A hood over one side of a floor scrubber's brush deck. It keeps spray in and carries the splash skirt.

- 1,000 a year: two in each machine, one to a side, preferably alike.
- Datum: the brush's axis at floor level, x to the rear.
- It rests on a flat steel plate whose top is at 134 mm. The plate reaches 261 mm fore and aft and 288 mm sideways, with its corners cut off.
- Two M8 hand knobs at x ±94, 248 mm out, clamp it to the plate.
- Motor, links and hose stand on the plate from x −101 to 168, and 127 mm to each side.
- A rubber skirt wraps round it along a line through (±281, 130) and (±133, 308), with 24 mm corners. Three M5 screws hold it at height 86: at x 0, and at both ends 30 mm from the centreline.
- It comes off sideways, without lifting the deck. The rear tyres stand behind it, from 217 to 287 mm out; their fronts reach x 285, at height 115.
- Spray, detergent, light knocks.

This is a large, thin, drafted shell at 1,000 a year, which suits vacuum forming in ABS. The forming stretches the sheet to about 1.4 times its area, so it starts at 4 mm to leave a wall of about 3 mm on average. Two halves are formed together and then parted.

The halves are the same piece, turned by 180°. The window for the motor and links must therefore suit both ends. The parts on the plate reach 168 mm to the rear, so the window reaches 172 both ways. Sideways it stops at 132 mm, which leaves 5 mm beside the links. It is open to the centreline, so the half slides out sideways once its two knobs are undone. It is first pushed 3 mm forward, for which the window has room: the head of the skirt's rear screw reaches x 288, and would just catch the rear tyre.

The wall stands from 72 mm up to 137 mm. Its lower band leans by about 2.5° to leave the mould, and crosses the skirt's line at the height of the screws. Above the band the wall steps in by 6 mm, which stiffens the long sides.

The window is routed, and the 9 and 5.5 mm screw holes are drilled in a jig, with one 8 mm vent.

CAD program (FreeCAD, mm):

```python
"""Deck cover."""

import math
import FreeCAD as App
import Part
from FreeCAD import Vector

DECK_Z = 134
DECK_CORNERS = [(-281, 130), (-133, 308), (133, 308), (281, 130)]  # the cover's lower band, from the brush's axis
DECK_ROUND, COVER_WALL, COVER_LEDGE, COVER_FOOT = 24, 3, 106, 72
STRAP_SCREW_Z, STRAP_END = 86, 30
COVER_VENT_D, COVER_VENT_Z = 8, 119
DECK_KNOBS = [(u * 94, v * 248) for u in (-1, 1) for v in (-1, 1)]
DECK_WINDOW = (-172, 172, -132, 30)  # in the cover's left half


def both(points):
    """An outline that is symmetric about its first axis, from one half."""
    return [*points, *((p[0], -p[1], *p[2:]) for p in reversed(points) if p[1])]


def outline(points, z, grow=0):
    """A wire at this z around convex corners (x, y, radius), with every edge moved outward by grow."""
    corners = [Vector(x, y, z) for x, y, _ in points]
    ways = [(b - a).normalize() for a, b in zip(corners, corners[1:] + corners[:1])]
    arcs = []
    for k, corner in enumerate(corners):
        a, b = ways[k - 1], ways[k]
        half_turn = a.getAngle(b) / 2
        inward = (b - a).normalize()
        corner = corner - inward * (grow / math.cos(half_turn))
        radius = points[k][2] + grow
        reach = radius * math.tan(half_turn)
        middle = corner + inward * (radius / math.cos(half_turn) - radius)
        arcs.append((corner - a * reach, middle, corner + b * reach))
    edges = []
    for arc, following in zip(arcs, arcs[1:] + arcs[:1]):
        edges.append(Part.Arc(*arc).toShape())
        edges.append(Part.LineSegment(arc[2], following[0]).toShape())
    return Part.Wire(edges)


def frame(u0, u1, v0, v1, radius=0):
    """The corners of a rectangle."""
    return [(u0, v0, radius), (u1, v0, radius), (u1, v1, radius), (u0, v1, radius)]


def bore(places, d, depth):
    """Cutters for holes at these places, each a point and the way out of the material."""
    return [Part.makeCylinder(d / 2, depth + 1, point - way * depth, way) for point, way in places]


def down(points, z):
    return [(Vector(x, y, z), Vector(0, 0, 1)) for x, y in points]


DECK_PLAN = both([(x, y, DECK_ROUND) for x, y in DECK_CORNERS])
COVER_VENT = (Vector(0, 7 - DECK_CORNERS[1][1], COVER_VENT_Z), Vector(0, -1, 0))
STRAP_SCREWS = [(Vector(0, -DECK_CORNERS[1][1], STRAP_SCREW_Z), Vector(0, -1, 0)),
                *((Vector(way * DECK_CORNERS[3][0], -STRAP_END, STRAP_SCREW_Z), Vector(way, 0, 0)) for way in (-1, 1))]


def deck_form(w):
    """The cover's outside at w = 0, and its inside at w = COVER_WALL."""
    rings = [(COVER_FOOT, 0.6), (COVER_LEDGE - 0.45 * w, -0.9), (COVER_LEDGE + 5 - 0.45 * w, -7), (DECK_Z + COVER_WALL - w, -9)]
    form = Part.makeLoft([outline(DECK_PLAN, z, grow - w) for z, grow in rings], True, True)
    for (z, _), radius in zip(rings[1:], (7 - w, 3 + w, 6 - w)):
        form = form.makeFillet(radius, [e for e in form.Edges if abs(e.CenterOfMass.z - z) < 0.01])
    return form


# two like halves, each drawn off sideways with its skirt
cover = deck_form(0).cut(deck_form(COVER_WALL))
cover = cover.common(Part.makeBox(800, 400, 200, Vector(-400, -401, 0)))
window = Part.Face(outline(frame(*DECK_WINDOW, 20), DECK_Z - 1)).extrude(Vector(0, 0, 6))
cover = cover.cut(window)
for cutter in bore(down(DECK_KNOBS[::2], DECK_Z + COVER_WALL), 9, 5) + bore(STRAP_SCREWS, 5.5, 6) + bore([COVER_VENT], COVER_VENT_D, 6):
    cover = cover.cut(cutter)

result = cover
Part.show(result)
```
